While the pump empties an airboat's herbicide tank at up to 0.6 l/min, air has to get in through a small rubber duckbill valve. This part keeps the valve in place and lets the air reach it. The valve lies in a neck of 15 mm outside diameter on top of the tank. Measured down from the neck's mouth, an M10 x 1 thread runs 10 mm deep, and a shoulder at 11.5 mm carries the valve's rim. The rim is 8.8 mm across and 3 mm thick, with a 4.5 mm passage, and seals when squeezed to 2.5 mm. Depot staff unscrew the part by hand, with gloves on, to rinse the valve. It is out in the sun, splashed with mud and herbicide. One per boat, 100 a year.

The squeeze sets the length. From the mouth to the shoulder is 11.5 mm, less 2.5 mm of rim, so the threaded shank is 9 mm long and the head stops it on the neck. Nobody can overtighten the valve.

I turn it from UV-stabilised HDPE, which stands sun and herbicide and costs little as bar; plain HDPE would turn brittle out there. The M10 x 1 thread starts below a 2 mm relief, 8.4 mm across, so the head seats fully. The tip's 0.6 mm chamfer leaves a flat face 8.8 mm across, the same as the rim.

Air comes through a 1.5 mm hole along the axis. At 0.6 l/min it flows at 10,000 / 1.77 = 5,700 mm/s, which costs about half a millibar, and so fine a hole keeps most mud out. It is 18 mm long, so it is drilled half way from each end.

The head is 18 mm across and 9 mm high, which gives a gloved hand room, but a wet glove would slip on it if it were smooth and round: a pinch of 30 N at a friction of 0.15 would turn it with only 0.15 x 30 x 18 = 81 N mm. So I mill two flats on the head, 15 mm apart and over its full height. Each is 10 mm wide, so the same pinch gives up to 30 x 10 = 300 N mm, and the head still covers the neck.

The part in build123d (millimetres):

```python
"""Vent cap. Its tip seals on the valve's rim; a fine bore leads air to the valve as the tank empties."""

from build123d import *

VENT_THREAD = 10
VENT_CAP_D, VENT_CAP_H, VENT_CAP_L, VENT_BORE, VENT_RELIEF = 18, 9, 9, 1.5, (8.4, 2)
VENT_CAP_TIP = 0.6
VENT_CAP_FLATS = 15  # across the head's two flats, for a wet glove; no less than the neck's diameter


def turned_section(points):
    """The half section (radius, z) of a round piece."""
    with BuildSketch(Plane.XZ) as section:
        with BuildLine():
            Polyline(points, close=True)
        make_face()
    return section.sketch


r, thread, root, relief = VENT_CAP_D / 2, VENT_THREAD / 2, VENT_RELIEF[0] / 2, -VENT_RELIEF[1]
section = turned_section([
    (0, VENT_CAP_H), (r - 1, VENT_CAP_H), (r, VENT_CAP_H - 1), (r, 0), (root, 0), (root, relief),
    (thread, relief), (thread, VENT_CAP_TIP - VENT_CAP_L), (thread - VENT_CAP_TIP, -VENT_CAP_L), (0, -VENT_CAP_L),
])
with BuildPart() as cap:
    revolve(section)
    Box(2 * VENT_CAP_D, VENT_CAP_FLATS, 4 * VENT_CAP_H, mode=Mode.INTERSECT)  # the shank is slimmer, and stays round
    Hole(VENT_BORE / 2)

result = cap.part
```
